- Sets how deep a small bevel gear meshes, by spacing its drive unit off the body.
- It lies between the body and the unit's flange. Nominal thickness is 0.2; at assembly one is chosen from 0.05 to 0.35, in steps of 0.025.
- From the drive's axis:
  - a gearbox 2 across passes through;
  - an M1 screw, parallel to it, is 2.6 above;
  - the flange is 2.8 wide, with a round ear of radius 0.9 about the screw.
- The recess in the body is 3.8 wide and open at the top.
- It must be changeable with the gearbox in place, once the screw is out.
- The flange may reach about 45 °C, and the body should stay cooler.
- Two in each robot, twenty a year, plus the other thicknesses.

A closed ring would have to go over the gearbox's end, which means taking the drive out. So the shim is a fork: a slot 2.1 wide, open at the bottom, lets it drop over the gearbox from above. The screw then passes through a 1.1 hole and catches it.

It is 3.4 wide, which leaves 0.2 a side in the recess and two legs of 0.65. It reaches from 1 below the axis to 3.5 above, level with the top of the flange's ear, so the flange is backed at the screw as well as beside the gearbox. Rounded corners of 0.3 help it in.

I choose polyester shim stock. It comes in graded thicknesses, and it conducts heat far less than a metal shim would. One laser program cuts every thickness.

The model, in CadQuery:

```python
"""Drive shim. It drops over the gearbox between body and flange, and the screw catches it; it can be changed with the gears glued. The drive's axis is z, and +y points up to the screw."""

import cadquery as cq

LINK_DEPTH = 3
SHIM = 0.2
SHIM_WIDTH, SHIM_FOOT, SHIM_CORNER = 3.4, 1, 0.3  # the drive's shim lies in a recess of the body
SHIM_SLOT = 2.1  # straddles the gearbox
FLANGE_EAR_R = 0.9
SCREW_HEIGHT = 2.6  # above the drive's axis
SCREW_CLEARANCE = 1.1
SHIM_TOP = SCREW_HEIGHT + FLANGE_EAR_R

slot = (
    cq.Workplane("XY")
    .moveTo(-SHIM_SLOT / 2, -LINK_DEPTH)
    .lineTo(-SHIM_SLOT / 2, 0)
    .threePointArc((0, SHIM_SLOT / 2), (SHIM_SLOT / 2, 0))
    .lineTo(SHIM_SLOT / 2, -LINK_DEPTH)
    .close()
    .extrude(SHIM)
)

shim = (
    cq.Workplane("XY", origin=(0, -SHIM_FOOT, 0))
    .box(SHIM_WIDTH, SHIM_FOOT + SHIM_TOP, SHIM, centered=(True, False, False))
    .edges("|Z")
    .fillet(SHIM_CORNER)
    .cut(slot)
    .faces(">Z")
    .workplane(origin=(0, SCREW_HEIGHT, 0))
    .hole(SCREW_CLEARANCE)
)

result = shim
```
